Design the right landing leg of a drone that weighs up to 16 kg and touches down at 0.5 m/s on grass. It plugs into an elliptical socket, 45.3 mm fore and aft by 13.3 mm, whose axis slopes outward 46° below level. From the socket's floor, a crosswise M4 bolt, running fore and aft, lies 11 mm along the axis, the belly's skin about 25 mm, and the ground 100 mm straight down. The foot takes 350 N upward. The leg stands in the airflow during cruise, works from -10 to +40 °C, and should fail before the airframe does. Thirty a year.

The load across the leg is 350 N x cos 46° = 243 N. At the belly, 110 mm from the foot, it bends the leg with 27 N m. An ellipse of 45 x 13 mm has a section modulus of 747 mm³, so the stress is 36 MPa. Sintered nylon bears about 45 MPa: enough for the stated landing, and low enough that a harder one breaks the leg first.

Nylon also bends before that, which softens the blow: with a modulus of 1.7 GPa and the taper counted in, the stated load moves the foot about 18 mm across the leg, which is about 12 mm upward. Printing needs no mould for a shape whose section changes all the way down.

The root keeps one section through the socket, 0.15 mm smaller all round. Below, the leg tapers as the moment falls, to 6 x 3 mm at the toe, and sweeps aft. Its long side lies along the airflow. The 4.3 mm bolt hole runs through the middle of the thickness, where bending stress is least.

CAD program (CadQuery, mm):

```python
"""Right leg. The origin lies 21 mm down from the socket's floor, measured along the socket's axis, and 23.5 mm aft of that axis; the toe points toward -x, y runs aft, z up and outward."""

import math
import cadquery as cq

LEG_TANG = 21
LEG_BOLT = 10
LEG = ((-LEG_TANG, -46, -1, 13), (10, -46, -1, 13), (45, -37, 4, 12), (85, -19, 12, 10), (105, -6, 17, 8), (113, 3, 17, 6), (116, 8, 14, 3))  # along, front, back, thick


def spaced(start, stop, step):
    count = max(math.ceil(abs(stop - start) / step), 2)
    return [start + (stop - start) * k / count for k in range(count + 1)]


def handed(part, hand):
    """The piece as drawn, or its mirror image for the other side."""
    return part if hand > 0 else part.mirror("YZ")


def blend(rows, at):
    """The rows' values at a place, on curves that pass through them and never overshoot."""
    k = min(max(sum(row[0] <= at for row in rows) - 1, 0), len(rows) - 2)
    step = rows[k + 1][0] - rows[k][0]
    t = (at - rows[k][0]) / step
    values = []
    for column in range(1, len(rows[0])):
        rates = [(b[column] - a[column]) / (b[0] - a[0]) for a, b in zip(rows, rows[1:])]
        slopes = [rates[0], *(2 * p * q / (p + q) if p * q > 0 else 0 for p, q in zip(rates, rates[1:])), rates[-1]]
        values.append((1 + 2 * t) * (1 - t) ** 2 * rows[k][column] + t * t * (3 - 2 * t) * rows[k + 1][column]
                      + t * (1 - t) * step * ((1 - t) * slopes[k] - t * slopes[k + 1]))
    return values


def leg_wire(along):
    front, back, thick = blend(LEG, along)
    return cq.Workplane("YZ", origin=(along, (front + back) / 2, 0)).ellipse((back - front) / 2, thick / 2)


side = -1

tang = leg_wire(LEG[0][0]).extrude(LEG[1][0] - LEG[0][0])
blade = cq.Solid.makeLoft([leg_wire(along).val() for along in (*spaced(LEG[1][0], LEG[-3][0], 12), 109, 113, LEG[-1][0])])
bolt = cq.Workplane("XZ", origin=(-LEG_BOLT, -60, 0)).circle(4.3 / 2).extrude(-70)
leg = tang.union(cq.Workplane(obj=blade)).cut(bolt)

result = handed(leg, side)
```
